- The part closes the upper touchdown bearing of an upright flywheel rotor and carries the speed probe.
- Heights count upward from the carrier's top face, which is 98 mm across and has four M5 threads on an 82 mm circle, at 45° to the probe.
- A pair of ball bearings, 55 mm outside, lies below. A 45 x 55 mm shim on it ends flush with that face. Only the outer rings may be clamped: the inner rings, 38 mm across, spin when the rotor lands.
- The shaft's nose is 28 mm across and ends at 20 mm. A flat on its side, from 5 to 20 mm, marks each turn.
- The probe is an eddy-current type, M8 x 1 and 25 mm long, with a lock nut 11 mm across flats. It points at the nose from the side at 13.5 mm, with a gap of 0.75 mm.
- The housing's cover leaves 30.5 mm of height.
- The rotor's weight rests on the other bearing; this cap only holds the rings in place.
- It works in vacuum. Yearly need: 300.

No rotor weight reaches this cap, so aluminium is strong enough. It is turned from tube and needs no coating in vacuum.

- **Clamping face:** the flange is 96 mm across and 6 mm thick. A recess of 49 mm diameter, 2 mm deep, leaves only its rim on the shim, so the inner rings and their cage can spin freely.
- **Bore:** 40 mm, open at the top. It clears the nose by 6 mm all round and traps no air.
- **Probe hole:** the boss is 64 mm across and 21 mm high, which puts metal above and below the probe at 13.5 mm. The thread runs through 11 mm of wall, or 11 turns. The tip projects 5.25 mm into the bore, so the probe reads the shaft and not the cap.
- **Lock nut seat:** a flat is milled 31 mm from the axis. It is 15.9 mm wide, enough for the nut's 12.7 mm corners; on the round boss the nut would rock.

CAD program (CadQuery, mm):

```python
"""Sensor cap."""

import cadquery as cq

CLEAR = {3: 3.4, 4: 4.5, 5: 5.5, 6: 6.6, 8: 9, 10: 11, 12: 13.5, 16: 17.5}
CAP_SCREWS = (82, 4, 45)
BALL_LIP = 49
CAP_D = 96
CAP_T = 6
CAP_BOSS = 64
CAP_H = 21
SPEED_Z = 13.5
SPEED_FLAT = 31
PROBE_THREAD = (8, 1)


def cap_body():
    """A cap that clamps a touchdown pair by its outer rings."""
    r, boss, lip = CAP_D / 2, CAP_BOSS / 2, BALL_LIP / 2
    body = (
        cq.Workplane("XZ")
        .moveTo(lip, 0)
        .lineTo(r - 0.5, 0)
        .lineTo(r, 0.5)
        .lineTo(r, CAP_T - 0.5)
        .lineTo(r - 0.5, CAP_T)
        .lineTo(boss + 0.4, CAP_T)
        .tangentArcPoint((-0.4, 0.4))
        .lineTo(boss, CAP_H - 0.5)
        .lineTo(boss - 0.5, CAP_H)
        .lineTo(20.5, CAP_H)
        .lineTo(20, CAP_H - 0.5)
        .lineTo(20, 2)
        .lineTo(lip - 0.4, 2)
        .tangentArcPoint((0.4, -0.4))
        .close()
        .revolve(360, (0, 0, 0), (0, 1, 0))
    )
    d, n, start = CAP_SCREWS
    screws = (
        cq.Workplane("XY")
        .polarArray(d / 2, start, 360, n)
        .circle(CLEAR[5] / 2)
        .extrude(CAP_T)
    )
    return body.cut(screws)


# seat of the lock nut
seat = (
    cq.Workplane("XY", origin=(-SPEED_FLAT - 2, 0, CAP_T + 0.5))
    .rect(4, CAP_BOSS)
    .extrude(CAP_H - CAP_T - 0.5)
)
probe = (
    cq.Workplane("YZ", origin=(0, 0, SPEED_Z))
    .circle(PROBE_THREAD[0] / 2)
    .extrude(-SPEED_FLAT)
)

result = cap_body().cut(seat).cut(probe)
```
